Where a robot's forearm meets its wrist, a drive tube ends in a bevel gear that needs firm support from a carrier at the joint of the two castings. From their joint face, the forearm has a 62 mm pilot bore 15 mm deep, and the wrist a 70 mm one 14 mm deep, followed by a clear bore of 68 mm. The carrier lines up both castings and holds two ball bearings of 30 × 47 × 9, from 76 to 94 mm into the wrist. Toward the forearm it holds a 32 × 47 × 7 lip seal, and the joint must keep grease in. The tube is 32 mm thick up to the bearings and 30 mm from there on, and the gear's hub begins at 98.5 mm. The gear's teeth push sideways with about 400 N at peak. 40 a year.

All the diameters that matter share one axis, so I turn the carrier from C45 bar. Spigots of 61.97 and 69.97 mm enter the two pilots, and the larger one is trapped between the castings, which saves screws of its own. If it were simply 14 mm long in its pilot 14 mm deep, at the usual ±0.2 mm on each, the castings could stand up to 0.4 mm apart, or the carrier could slide by as much and take the gear with it. So this spigot's length is turned last, to 0.01 to 0.03 mm below the measured depth of its wrist's pilot; for the nominal depth that is 13.98 mm. The castings then close, the carrier can slide by 0.03 mm at most, and each carrier stays with the wrist that it was measured for.

From there a 60 mm sleeve reaches into the wrist, 4 mm clear of its bore, and ends at 98 mm, just before the gear's hub. With a 42 mm bore it bends by only about 1 µm under the teeth's 400 N, so the mesh keeps its setting. The tube has 5 mm of room inside it.

The bearings sit in a 46.98 mm seat, a light press fit, between a shoulder and a snap ring in a 1.6 mm groove, and so fix the tube lengthwise as well. A 47 mm recess at the other end takes the seal. A groove round the larger spigot holds an O-ring that closes the joint.

The part in FreeCAD (millimetres):

```python
"""Bevel cartridge. z runs along the forearm toward the wrist, from the elbow's axis; the castings' joint face is at z = 872."""

import FreeCAD as App
import Part
from FreeCAD import Vector


def spigot(bore):
    """The diameter that slides into a pilot bore; it centres within 0.015."""
    return bore - 0.03


LEAD_IN = 0.5
PRESS = 0.01  # interference of a tight bearing seat; up to twice this round the larger outer rings
GLAND_WIDTH = 2.8
SPIGOT_O_RING = 67
SPIGOT_PLAY = 0.02  # the larger spigot is turned 0.01 to 0.03 shorter than the measured depth of its wrist's pilot, nominally 14

# rows of (diameter, from z, to z)
outer = [(spigot(62), 858, 872), (spigot(70), 872, 886 - SPIGOT_PLAY), (60, 886 - SPIGOT_PLAY, 970)]
inner = [(47, 858, 866), (42, 866, 948), (47 - 2 * PRESS, 948, 970)]
grooves = [(SPIGOT_O_RING, 878, 878 + GLAND_WIDTH)]
bore_grooves = [(48.2, 966, 967.6)]


def cylinder(d, z0, z1):
    return Part.makeCylinder(d / 2, z1 - z0, Vector(0, 0, z0))


def ring(outside, inside, z0, z1):
    return cylinder(outside, z0, z1).cut(cylinder(inside, z0, z1))


def steps_profile(rows, outward, lead=LEAD_IN):
    """Corners of a stepped diameter, with a lead-in on each projecting edge."""
    corners = []
    for k, (d, z0, z1) in enumerate(rows):
        for z, inward, other in ((z0, 1, k - 1), (z1, -1, k + 1)):
            projects = not 0 <= other < len(rows) or (d - rows[other][0]) * outward > 0
            edge = [(d / 2 - outward * lead, z), (d / 2, z + inward * lead)] if projects else [(d / 2, z)]
            corners += edge[::inward]
    return corners


corners = steps_profile(outer, 1) + steps_profile(inner, -1)[::-1]
points = [Vector(r, 0, z) for r, z in corners]
profile = Part.Face(Part.makePolygon(points + points[:1]))
piece = profile.revolve(Vector(0, 0, 0), Vector(0, 0, 1), 360)

for d, z0, z1 in grooves:
    piece = piece.cut(ring(d + 6, d, z0, z1))
for d, z0, z1 in bore_grooves:
    piece = piece.cut(cylinder(d, z0, z1))

result = piece
Part.show(result)
```
